We need 60 plain bushes a year, three for each vacuum evaporator, to carry hand-turned stainless shafts of 11.95 mm.

One bush design has to suit two kinds of seat, both 15 mm in diameter. Two of the seats are 8 mm deep, and there the bush must not stand proud, as a hub turns 1.5 mm above. The third is 7.5 mm deep and lies in the vacuum. There a 16 mm collar on the shaft is pressed onto the bush's end by 11.5 N of air load, and must stay 0.5 mm clear of the metal round the seat.

The side load is about 150 N while turning, and 500 N against the shaft's stop. No oil is allowed, and the chamber may be baked at up to 80 °C. The shaft should have about 0.05 mm of play once everything is fitted.

A shaft that turns dry in vacuum needs a bearing that neither gives off much gas nor seizes on stainless steel. PEEK does neither and stands 80 °C easily. At 60 a year it is turned and reamed from rod.

The length of 8 mm answers both seats: flush in the deep ones, 0.5 mm proud in the shallow one, so that the collar runs on plastic. Side pressure at the stop is 500 N / (12 x 7.4 mm) = 5.6 MPa, which is little for PEEK.

The outside is 15.06 mm, so a press fit of 0.06 mm holds the bush without glue or screws. Pressing closes the bore by about 0.05 mm. I therefore ream it to 12.05 mm, and it ends at 12.00 mm, 0.05 mm over the shaft. One end tapers to 14.26 mm over its first millimetre and leads the bush straight into its seat.

The part in CadQuery (millimetres):

```python
"""Top bush."""

import cadquery as cq

EDGE = 0.3
STEM_D = 12
BUSH_L = 8
TOP_BUSH_D = 15
BUSH_PRESS = 0.06
BUSH_CLOSE = 0.05  # by so much a bush's bore closes when it is pressed in


def section(*corners):
    """Half section of a round piece, from its corners as (diameter, z)."""
    return cq.Workplane("XZ").polyline([(d / 2, z) for d, z in corners]).close()


def stem_bush(seat, bore):
    """A plain bush whose lower end leads it into its seat."""
    outside = seat + BUSH_PRESS
    return (
        section((bore, 0), (outside - 0.8, 0), (outside, 1), (outside, BUSH_L), (bore, BUSH_L))
        .revolve(360, (0, 0, 0), (0, 1, 0))
        .edges(cq.selectors.RadiusNthSelector(0))
        .chamfer(EDGE)
    )


def make_top_bush():
    return stem_bush(TOP_BUSH_D, STEM_D + BUSH_CLOSE)


result = make_top_bush()
```
